Cranks in a pallet shuttle lift its load and lower one set of its wheels, swinging half a turn in 3 s and back. This gear drives one crank shaft. Distances are in mm along the shaft, from the end of the tube that the gear stands against.

- Shaft: Ø35, with a key 10 wide and 8 high that runs under the gear from 0 to 48.
- Pinion: module 2.5, 20°, 19 teeth, centres 71.25, teeth from 23 to 55. Its teeth already lean to suit this gear's tilt under load.
- A motor plate starts at 22, towards the tube, and comes within 30 of the shaft's axis.
- The motor on that plate, Ø90 about the pinion's axis, starts at 10, towards the tube, and comes within 26.25 of the shaft's axis.
- The chassis side plate is at 56.
- The chassis floor is 51 below the shaft's axis.
- Torque: 360 N·m at worst, both ways.
- The gear must not creep along the shaft.
- Cold stores to −40 °C, grease only; 400 a year.

Module 2.5 at 71.25 mm centres gives 38 teeth and a 2:1 reduction. The tooth force is 360/0.0475 = 7.6 kN, and a plain contact sum gives over 1,300 MPa on the flanks. That calls for case-hardened 16MnCr5, hobbed first and ground afterwards.

The motor plate decides the shape. A rim can start only beyond 22 mm, so a Ø50 hub 25 mm long passes beside the plate, and 1.25 mm clear of the motor. The teeth then fill 25 to 55 mm, 1 mm short of the side plate. Their tips, at Ø100, pass 1 mm above the floor.

The long hub also helps the key. Over 48 mm the torque presses its side with about 140 MPa. A set screw opposite the keyway stops creep.

The teeth stay straight, since the pinion carries the correction for tilt. They are thinned by 0.06 mm for backlash.

The part in build123d (millimetres):

```python
"""Crank gear."""

import math
from collections import namedtuple
from build123d import *

LEAD = 0.5  # lead-in chamfer of every fit
Key = namedtuple("Key", "width height length in_shaft in_hub")  # DIN 6885
CRANK_KEY = Key(10, 8, 100, 5, 3.3)


def polar(radius, angle, about=(0, 0)):
    return about[0] + radius * math.cos(math.radians(angle)), about[1] + radius * math.sin(math.radians(angle))


Gear = namedtuple("Gear", "module teeth face hub_d hub_l bore helix", defaults=(0,))
BACKLASH = 0.12
CRANK_GEAR = Gear(2.5, 38, 30, 50, 25, 35)
WAYS = {"+x": (1, 0, 0), "-x": (-1, 0, 0), "+y": (0, 1, 0), "-y": (0, -1, 0), "+z": (0, 0, 1), "-z": (0, 0, -1)}
UP = (Align.CENTER, Align.CENTER, Align.MIN)
CUT = Mode.SUBTRACT


def facing(point, way):
    """A place whose z points out of a face."""
    return Location(Plane(origin=point, z_dir=WAYS[way]))


def half_section(points):
    """The (radius, z) outline of a turned piece."""
    with BuildSketch(Plane.XZ) as section:
        Polygon(*points, align=None)
    return section.sketch


def hub_keyway(key, bore, length):
    Box(bore / 2 + key.in_hub, key.width, 2 * length, align=(Align.MIN, Align.CENTER, Align.CENTER), mode=CUT)


def tooth_lean(gear):
    """How far a tooth runs round the pitch circle from face to face."""
    return gear.face * math.tan(math.radians(gear.helix))


def tooth_thinning(gear):
    """Half the backlash, and the room that a leaning tooth takes in a straight gap."""
    return round(BACKLASH / 2 + tooth_lean(gear), 2)


def gear_teeth(gear):
    """Involute teeth of 20 degrees, one of them on +x."""
    pitch_r = gear.module * gear.teeth / 2
    base, tip, root = pitch_r * math.cos(math.radians(20)), pitch_r + gear.module, pitch_r - 1.25 * gear.module

    def half_width(r):
        pressure = math.acos(min(1, base / r))
        at_pitch = (math.pi * gear.module - 2 * tooth_thinning(gear)) / (4 * pitch_r)
        return math.degrees(at_pitch + math.tan(math.radians(20)) - math.radians(20) - math.tan(pressure) + pressure)

    step, start = 360 / gear.teeth, max(base, root)
    radii = [start + (tip - start) * (i / 5) ** 1.5 for i in range(6)]
    with BuildSketch() as teeth:
        with BuildLine():
            for a in [step * i for i in range(gear.teeth)]:
                rising, falling = ([polar(r, a + side * half_width(r)) for r in radii] for side in (-1, 1))
                Spline(*rising)
                ThreePointArc(rising[-1], polar(tip, a), falling[-1])
                Spline(*falling)
                foot, next_foot = polar(root, a + half_width(start)), polar(root, a + step - half_width(start))
                ThreePointArc(foot, polar(root, a + step / 2), next_foot)
                if start > root:
                    Line(falling[0], foot)
                    Line(next_foot, polar(start, a + step - half_width(start)))
        make_face()
    return teeth.sketch


def gear_section(gear):
    """The blank: hub from z = 0, then the rim."""
    bore, hub, tip, end = gear.bore / 2, gear.hub_d / 2, gear.module * (gear.teeth / 2 + 1), gear.hub_l + gear.face
    return [(bore + LEAD, 0), (hub - LEAD, 0), (hub, LEAD), (hub, gear.hub_l), (tip, gear.hub_l), (tip, end), (bore + LEAD, end), (bore, end - LEAD), (bore, LEAD)]


gear = CRANK_GEAR
key = CRANK_KEY
section = gear_section(CRANK_GEAR)
set_screw = "-x"

length, teeth = gear.hub_l + gear.face, gear_teeth(gear)
turn = math.degrees(tooth_lean(gear) / (gear.module * gear.teeth))  # of each face, from the middle
with BuildPart() as wheel:
    if gear.helix:
        loft([Pos(0, 0, z) * Rot(0, 0, a) * teeth for z, a in ((gear.hub_l, -turn), (length, turn))], ruled=True)
    else:
        extrude(Plane.XY.offset(gear.hub_l) * teeth, amount=gear.face, dir=(0, 0, 1))
    Cylinder(gear.module * (gear.teeth / 2 - 1.3), length, align=UP)
    Cylinder(gear.hub_d / 2, length, align=UP)
    revolve(half_section(section), Axis.Z, mode=Mode.INTERSECT)
    hub_keyway(key, gear.bore, length)
    if set_screw:
        with Locations(facing((0, 0, gear.hub_l / 2), set_screw)):
            Cylinder(3, gear.hub_d, align=UP, mode=CUT)

result = wheel.part
```
